- Pivot for a carrying grip that folds out by 90° from the end of a frame tube.
- The tube is 30 mm outside with 2 mm walls. Both walls have a 10 mm hole on one axis, square to the tube.
- Between them sits the grip's tongue, 12 mm thick and central, also bored 10 mm.
- An M6 bolt runs along the pivot axis, with a 12 mm washer at each side of the tube. Tightening it must not stop the grip from turning.
- Load: 180 N upward, 90 mm out from the pivot. The grip stops against the tube's edge 14 mm above the pivot, so the pivot takes about 1.2 kN.
- Rain and mud; no greasing. 240 a year.

Bending decides this pin. The walls' centres are 28 mm apart and the tongue spreads 1.2 kN over 12 mm, which makes about 6.5 N·m. A solid 6 mm shank, with 21 mm³ of section modulus, would see some 300 MPa. So the bolt should not carry the grip.

A sleeve of 9.9 mm outside and 6.2 mm bore fills the 10 mm holes with 0.1 mm play and has 81 mm³: about 80 MPa. The bolt passes through it and only keeps it in place.

The length is 30.2 mm, 0.2 mm more than the tube. The washers therefore clamp on the sleeve's ends and leave the tube and tongue free.

Stainless 304 needs no plating that the turning grip would wear off. The sleeve is turned and drilled from bar in one setting, with 0.3 mm chamfers to start it through the holes.

The model, in build123d:

```python
"""Grip pin."""

from build123d import *

TUBE_D = 30
GRIP_PIN_HOLE, GRIP_PIN_BORE, GRIP_PIN_LONG = 10, 6.2, TUBE_D + 0.2


def outline(*corners):
    """A sketch through corners (u, v), or (u, v, radius) where rounded."""
    face = Face(Wire.make_polygon([c[:2] for c in corners]))
    for u, v, radius in (c for c in corners if len(c) == 3):
        face = face.fillet_2d(radius, [face.vertices().sort_by_distance((u, v, 0))[0]])
    return face


def revolved(*profile, mode=Mode.ADD):
    """Revolves a profile of (radius, z) about z."""
    revolve(Plane.XZ * outline(*profile), Axis.Z, mode=mode)


outside = GRIP_PIN_HOLE - 0.1
bore = GRIP_PIN_BORE
long = GRIP_PIN_LONG
flange = 0
flange_t = 0

r, b = outside / 2, bore / 2
foot = [(b, 0.3 - flange_t), (b + 0.3, -flange_t), (flange / 2, -flange_t), (flange / 2, 0), (r, 0)] if flange else [(b, 0.3), (b + 0.3, 0), (r - 0.3, 0), (r, 0.3)]
with BuildPart() as sleeve:
    revolved(*foot, (r, long - 0.3), (r - 0.3, long), (b + 0.3, long), (b, long - 0.3))

result = sleeve.part
```
